This part holds the charging contacts and dock receiver of an indoor robot; 1,500 a year. Heights are from the floor, depths from the robot's axis, widths from its mid-plane.

- **Below:** a steel bridge with its top at 70 mm and M4 threads at ±30, 208 deep. A castor nut on it reaches out to 202.4.
- **Contact block:** insulating, 66 × 44 mm, its back face at depth 224, centred 93.5 high. It has M4 threads at ±26. Live M3 screw heads (5.6 mm) and hexagon posts (5.5 mm across flats) stand out of its back at −12, 0 and 12, at heights 81 and 106.
- **Dock receiver:** 170 high, screwed from behind with M3 at ±28, into loose nuts in front of the sheet. Its four 6 mm lenses span 36 mm, stand 5 mm proud and must see outward.

The dock pushes inward with up to 200 N at height 106.

A foot on the bridge and an upright behind the block make a plain angle: one bend in 3 mm S235, 96 mm wide, cut by laser and zinc plated. The foot stops at depth 203, just outside the castor's nut. The upright ends at height 184, above the receiver.

Everything live passes through 9 mm holes. That leaves 1.7 mm round a screw head and 1.3 mm at a post's corners. The lower row lies so close to the bend that its holes are drilled after bending, or they would stretch.

The push bends the upright most at that row: 200 × 25 = 5,000 N mm on 69 mm of remaining width, or 5,000 / 103 = 48 MPa against 235. At the foot's screws it is 200 × 34.5 / 130 = 53 MPa.

A 40 × 12 mm slot lets all four lenses through with 2 mm to spare at each end.

The part in CadQuery (millimetres):

```python
"""Contact bracket."""

import cadquery as cq

OBLONG_Z = 170
CONTACT_ZS = (81, 106)
TWIN_Y = 192
TWIN_SEAT_Z = 66
HEAVY_SHEET = 3
PLATE = 4
BLOCK_BACK_Y = -224
BLOCK_SCREW = 26
CONTACT_SCREW = 12
CONTACT_BRACKET_W, CONTACT_FOOT_SCREW, TERMINAL_HOLE, DOCK_SCREW = 96, (30, -208), 9, 28
SIDES = (-1, 1)
CLEAR = {3: 3.4, 4: 4.5}  # ISO 273 medium


def pair(x, y):
    return [(sx * x, y) for sx in SIDES]


BLOCK_Z = sum(CONTACT_ZS) / 2


def make_contact_bracket():
    t = HEAVY_SHEET
    y, z = BLOCK_BACK_Y, TWIN_SEAT_Z + PLATE  # outer faces of the wall and the foot
    foot_end, top = -TWIN_Y - 11, OBLONG_Z + 14

    # L-shaped strip, its middle bent at 1.5 times the thickness
    bracket = (
        cq.Workplane("YZ")
        .polyline([(foot_end, z), (y, z), (y, top), (y + t, top), (y + t, z + t), (foot_end, z + t)])
        .close()
        .extrude(CONTACT_BRACKET_W / 2, both=True)
    )
    bracket = bracket.edges(cq.selectors.NearestToPointSelector((0, y, z))).fillet(2 * t)
    bracket = bracket.edges(cq.selectors.NearestToPointSelector((0, y + t, z + t))).fillet(t)

    # foot screws
    bracket = (
        bracket.copyWorkplane(cq.Workplane("XY", origin=(0, 0, z + t / 2)))
        .pushPoints(pair(*CONTACT_FOOT_SCREW))
        .circle(CLEAR[4] / 2)
        .cutThruAll()
    )

    # openings in the wall
    oblong = (
        cq.Workplane("XY")
        .box(40, 6, 12)
        .edges("|Y")
        .fillet(2)
        .translate((0, y + t / 2, OBLONG_Z))
    )
    return (
        bracket.cut(oblong)
        .copyWorkplane(cq.Workplane("XZ", origin=(0, y + t / 2, 0)))
        .pushPoints([(x, cz) for x in (-CONTACT_SCREW, 0, CONTACT_SCREW) for cz in CONTACT_ZS])
        .circle(TERMINAL_HOLE / 2)
        .cutThruAll()  # clear of all that is live
        .pushPoints(pair(BLOCK_SCREW, BLOCK_Z))
        .circle(CLEAR[4] / 2)
        .cutThruAll()
        .pushPoints(pair(DOCK_SCREW, OBLONG_Z))
        .circle(CLEAR[3] / 2)
        .cutThruAll()
    )


result = make_contact_bracket()
```
